In a centrifuge the drive rises through a 146 mm hole in the spill bowl. The boot closes that hole, so that no liquid gets down to the motor. Measure from the rotor's axis and the underside of the bowl's 1 mm sheet at the hole. The motor's nose is 30 mm across and ends 35 mm up. Around it, screw heads 24 to 32 mm from the axis reach 22 mm up, and nuts 48 to 60 mm out reach 25 mm. A hub 24 mm across turns from 44 mm up; turning sleeves leave a radius of 78 mm free up to 38 mm. The drive stands on three soft isolators of 7 N/mm each and sways as it runs up, which the boot mustn't hinder. It is fitted to the bowl from above, and the bowl is then lowered over the drive. Serum, water, ethanol; 5 to 40 °C; 4,000 a year.

The bowl stands still and the motor sways, so the boot must seal at both ends and be slack between them. I press it in EPDM, which stands water and ethanol and is soft enough to strip off the mould's undercut.

Between hole and nose the 1.2 mm wall runs up, in, and through two folds. When the motor moves, the folds bend instead of stretching, so they add little to the isolators' stiffness. 

The groove is 146.8 mm across in a 146 mm hole, so the rubber is pressed against the edge. The upper lip covers 4 mm of sheet. The lower one covers only 2 mm and is sloped, so that it snaps through.

The neck's bore is 28.4 mm and stretches about 6% on the 30 mm nose. A lip over the nose's end stops it at the right height. The lip's opening is 21 mm, 3 mm less than the hub above, so drips from the hub fall on rubber.

The part in CadQuery (millimetres):

```python
"""Boot. A folded hood over the whole drive. Its groove is tight in the bowl's hole, and its neck is stretched on the motor's nose."""

import math

import cadquery as cq

BOTTOM = 15
HUB_D = 24
BOWL_T = 1
BOWL_HOLE_R = 73
KERB_Z = 112
BASE_T = 2
PILLAR_H = 80
MOUNT_H = 30
NOSE_D = 30
NOSE_H = 20
BOOT_FOLDS, BOOT_WALL, BOOT_BEND, BOOT_GRIP, NECK_GRIP = [(71, 2), (69, 33), (47, 35), (39, 25), (30, 37), (23, 27), (16, 27)], 1.2, 3, 0.4, 0.8
BASE_TOP = BOTTOM + BASE_T
PLATE_Z = BASE_TOP + PILLAR_H + MOUNT_H


def turned(*corners):
    """A half section of (r, z) corners, revolved about z."""
    return cq.Workplane("XZ").polyline(corners).close().revolve(360, (0, 0, 0), (0, 1, 0))


def drawn(points, radius, thickness):
    """A round shell of sheet along a middle line of (r, z) points."""
    points = [cq.Vector(r, z) for r, z in points]

    # points on the middle line with their directions: three for each bend
    stations = [(points[0], (points[1] - points[0]).normalized())]
    for before, corner, after in zip(points, points[1:], points[2:]):
        u, v = (corner - before).normalized(), (after - corner).normalized()
        half = u.getAngle(v) / 2
        inward = (v - u).normalized()
        setback = radius * math.tan(half)
        stations += [
            (corner - u * setback, u),
            (corner + inward * (radius / math.cos(half) - radius), (u + v).normalized()),
            (corner + v * setback, v),
        ]
    stations.append((points[-1], (points[-1] - points[-2]).normalized()))

    def side(distance):
        return [(p.x - d.y * distance, p.y + d.x * distance) for p, d in stations]

    def follow(profile, path):
        for i in range(1, len(path) - 1, 3):
            profile = profile.lineTo(*path[i]).threePointArc(path[i + 1], path[i + 2])
        return profile.lineTo(*path[-1])

    there, back = side(thickness / 2), side(-thickness / 2)[::-1]
    profile = follow(cq.Workplane("XZ").moveTo(*there[0]), there)
    profile = follow(profile.lineTo(*back[0]), back)
    return profile.close().revolve(360, (0, 0, 0), (0, 1, 0))


h, neck, top = BOWL_HOLE_R, NOSE_D / 2 - NECK_GRIP, PLATE_Z + NOSE_H - KERB_Z
inner, foot = BOOT_FOLDS[0][0] - 1, BOOT_FOLDS[-1][1] - 1

folds = drawn(BOOT_FOLDS, BOOT_BEND, BOOT_WALL)
groove = turned((inner + 0.3, -2), (h, -2), (h + 2, -0.5), (h + 2, 0), (h + BOOT_GRIP, 0), (h + BOOT_GRIP, BOWL_T), (h + 4, BOWL_T - 0.25), (h + 4, 2), (inner, 3.5))
collar = (
    turned((neck, foot), (neck + 2.5, foot), (neck + 2.2, top + 1.5), (HUB_D / 2 - 1.5, top + 1.5), (HUB_D / 2 - 1.5, top), (neck, top))
    .faces(">Z")
    .edges(cq.selectors.RadiusNthSelector(-1))
    .fillet(1)
)

result = folds.union(groove).union(collar)
```
